Under the drone's belly hangs a frame that carries the camera mount on rubber. Datum: the belly's flat underside, at the frame's centre.

Four M3 threaded posts end 3 mm inside the belly, at 42.5 mm fore and aft and 38.5 mm to each side. Eight silicone balls stand on the frame and hold a floating plate whose underside is 20.5 mm below the belly. Each ball is 10 mm tall between the two, with a neck for a 6.5 mm hole in a 2 mm wall and a lip about 10 mm across beneath. They stand at (±40, ±18.5) and (±19, ±37.5).

The camera's plug, 39 mm across its lugs, comes up through the middle, 6 mm ahead of centre. A thumb must reach a release button at the front, 8 to 18 mm below the belly. Payload is 2.4 kg and landings reach 3 g. Build quantity is 120 a year, for wet outdoor work.

At 3 g the payload pulls with 2.4 x 29.4 = 71 N, or up to about 20 N per post. Nylon carries that, and powder printing makes the open frame in one piece at 120 a year, so PA12, painted.

The frame is 97 x 89 mm and 35 mm deep, with four corner columns on a 4.5 mm floor. The sides are open between the columns, which lets a thumb in at the front and leaves the balls in view.

The floor is a 4.5 mm rim with a web in each corner under two balls. The middle stays open for the plug. Each ball has a 6.5 mm hole, relieved from below to 10.5 mm so that 2 mm of floor is left for its neck. The chamfer round the underside is 0.8 mm, which leaves 0.95 mm of wall outside the relief at the lower edge, at the four balls at (±19, ±37.5). A chamfer of 1.5 mm would thin that wall to 0.25 mm, too thin to print whole.

Screws go up through the columns. Their 6.2 mm counterbores stop 4 mm below the belly, so an M3 x 12 clamps 4 mm of nylon, crosses the belly and has 5 mm left in the post.

CAD program (CadQuery, mm):

```python
"""Cage. Its origin is the centre of its underside, 35 mm below the belly; z points up and the front is at -x.
BELLY_Z, CAGE_X, CAGE_Z, POSTS and DAMPERS are places in the whole drone, from the drone's own origin."""

import cadquery as cq

BELLY_Z = 221
QUADRANTS = [(-1, -1), (1, -1), (1, 1), (-1, 1)]
CAGE_X, CAGE_HALF, CAGE_Z, CAGE_FLOOR = 1, (48.5, 44.5), 186, 4.5
POSTS = [(CAGE_X + sx * 42.5, sy * 38.5) for sx, sy in QUADRANTS]
DAMPERS = [(CAGE_X + sx * x, sy * y) for x, y in ((40, 18.5), (19, 37.5)) for sx, sy in QUADRANTS]
DAMPER_NECK, DAMPER_SEAT = 6.5, 2


def rods(d, places, length):
    """Upright rods from the underside, at places in the drone."""
    return cq.Workplane("XY").pushPoints([(x - CAGE_X, y) for x, y in places]).circle(d / 2).extrude(length)


(hx, hy), top = CAGE_HALF, BELLY_Z - CAGE_Z
cage = (
    cq.Workplane("XY")
    .rect(2 * hx, 2 * hy)
    .extrude(top)
    .edges("|Z")
    .chamfer(3.5)
    .faces("<Z")
    .edges()
    .chamfer(0.8)  # leaves 0.95 of wall outside the side dampers' reliefs
)
side = [(-38, top + 5), (-38, CAGE_FLOOR + 4), (-34, CAGE_FLOOR), (26, CAGE_FLOOR), (28, CAGE_FLOOR + 3), (28, top + 5)]
cage = cage.cut(cq.Workplane("XZ").polyline(side).close().extrude(50, both=True))
front = [(-33.5, top + 5), (-33.5, CAGE_FLOOR + 4), (-29.5, CAGE_FLOOR), (29.5, CAGE_FLOOR), (33.5, CAGE_FLOOR + 4), (33.5, top + 5)]
cage = cage.cut(cq.Workplane("YZ").polyline(front).close().extrude(55, both=True))
cage = cage.cut(
    cq.Workplane("XY", origin=(20, -hy + 1.5, CAGE_FLOOR)).box(17.5, 2 * hy - 3, top - CAGE_FLOOR, centered=False)
)

# the floor is a frame with a web in each corner under two dampers
window = cq.Workplane("XY").rect(2 * hx - 9, 2 * hy - 9).extrude(CAGE_FLOOR)
for sx, sy in QUADRANTS:
    web = [(12, 50), (12, 31), (26, 31), (33, 25), (33, 11.5), (55, 11.5), (55, 50)]
    window = window.cut(cq.Workplane("XY").polyline([(sx * x, sy * y) for x, y in web]).close().extrude(CAGE_FLOOR))
cage = cage.cut(window)

cage = cage.cut(rods(DAMPER_NECK, DAMPERS, CAGE_FLOOR)).cut(rods(10.5, DAMPERS, CAGE_FLOOR - DAMPER_SEAT))
cage = cage.cut(rods(3.4, POSTS, top)).cut(rods(6.2, POSTS, top - 4))

result = cage
```
